Before grinding, each wafer is laid on a small table and centred by six 6 mm pins that close on its edge; this plate is that table's top, and 60 are needed a year. Taking the table's axis and the tops of its four 20 mm legs as datum, the legs stand at ±120 and ±75 mm and are screwed with M6; the wafer lies 20 mm up on a 52 mm pad, made to suit in height, with M3 threads 16 mm to each side. The pins reach up from a cam below, move between radius 110 and 53 mm, and run on 9 mm rails, 95 mm long, under the plate and 17 mm beside each pin's path, anticlockwise from above, each held by two M3 screws 80 mm apart about the middle of the travel; a robot's hand 100 mm wide comes in from 218 degrees and must pass between the open pins, while loads stay at a few newtons.

The plate has to keep six rails true to one centre, so the slots and the rails' threads are milled in one setting from 6061-T6. It is 270 mm square and 10 mm thick, with the corners cut by 45 mm. Ten millimetres give the blind M3 rail threads their depth and leave 10 mm for the pad.

The pins lie 60 degrees apart, starting at 8 degrees. That puts 218 degrees midway between two of them. Open at radius 110 they stand 110 mm apart, so 104 mm is clear and the hand passes with 2 mm on each side. Starting at 0 would put the gap 8 degrees off the hand's path.

Each slot is 63 mm long, the pin's 57 mm of travel plus its diameter, so its ends stop the pin. At 7 mm wide it doesn't guide; the rail does. The M6 heads over the legs are sunk 6.5 mm, below the top face.

The part in CadQuery (millimetres):

```python
"""Centring plate, at its height in the machine: z counts from the floor, and the tops of the legs are at z = 865."""

import math
import cadquery as cq


def span(size, middle=0):
    return middle - size / 2, middle + size / 2


PITCH = {3: 0.5}
CLEAR = {3: 3.4, 6: 6.6}
COUNTERBORE = {6: 11}

STAND_Z = (865, 875)
CENTRING_PLATE, CENTRING_CORNER, CENTRING_LEGS = 270, 45, (240, 150)
PIN_D = 6
PIN_R = (110, 53)
PIN_ANGLES = range(8, 360, 60)  # the robot's hand passes between two pins
PIN_RAIL_Y = 17
PIN_RAIL_SCREWS = 80  # between the two screws of a rail
PIN_RAIL_THREAD = 6  # depth
LEG_SINK = 6.5  # depth of the counterbore
PAD_SCREWS = 32  # bolt circle

pin_middle = sum(PIN_R) / 2
thickness = STAND_Z[1] - STAND_Z[0]

plate = (
    cq.Workplane("XY", origin=(0, 0, STAND_Z[0]))
    .rect(CENTRING_PLATE, CENTRING_PLATE)
    .extrude(thickness)
    .edges("|Z")
    .chamfer(CENTRING_CORNER)
)

# Slots for the pins
plate = plate.cut(
    cq.Workplane("XY", origin=(0, 0, STAND_Z[0]))
    .polarArray(pin_middle, PIN_ANGLES[0], 360, len(PIN_ANGLES))
    .slot2D(PIN_R[0] - PIN_R[1] + PIN_D, PIN_D + 1)
    .extrude(thickness)
)

# Clearance holes and counterbores
plate = (
    plate.faces(">Z")
    .workplane(origin=(0, 0, STAND_Z[1]))
    .rarray(*CENTRING_LEGS, 2, 2)
    .cboreHole(CLEAR[6], COUNTERBORE[6], LEG_SINK)
    .faces(">Z")
    .workplane(origin=(0, 0, STAND_Z[1]))
    .pushPoints([(x, 0) for x in span(PAD_SCREWS)])
    .hole(CLEAR[3])
)

# Tapped holes for the pin rails, from below; blind ones are drilled two pitches deeper
for x in span(PIN_RAIL_SCREWS, pin_middle):
    mouths = cq.Workplane("XY", origin=(0, 0, STAND_Z[0])).polarArray(
        math.hypot(x, PIN_RAIL_Y),
        PIN_ANGLES[0] + math.degrees(math.atan2(PIN_RAIL_Y, x)),
        360,
        len(PIN_ANGLES),
    )
    threads = mouths.circle(3 / 2).extrude(PIN_RAIL_THREAD)
    cores = mouths.circle((3 - PITCH[3]) / 2).extrude(PIN_RAIL_THREAD + 2 * PITCH[3])
    plate = plate.cut(threads).cut(cores)

result = plate
```
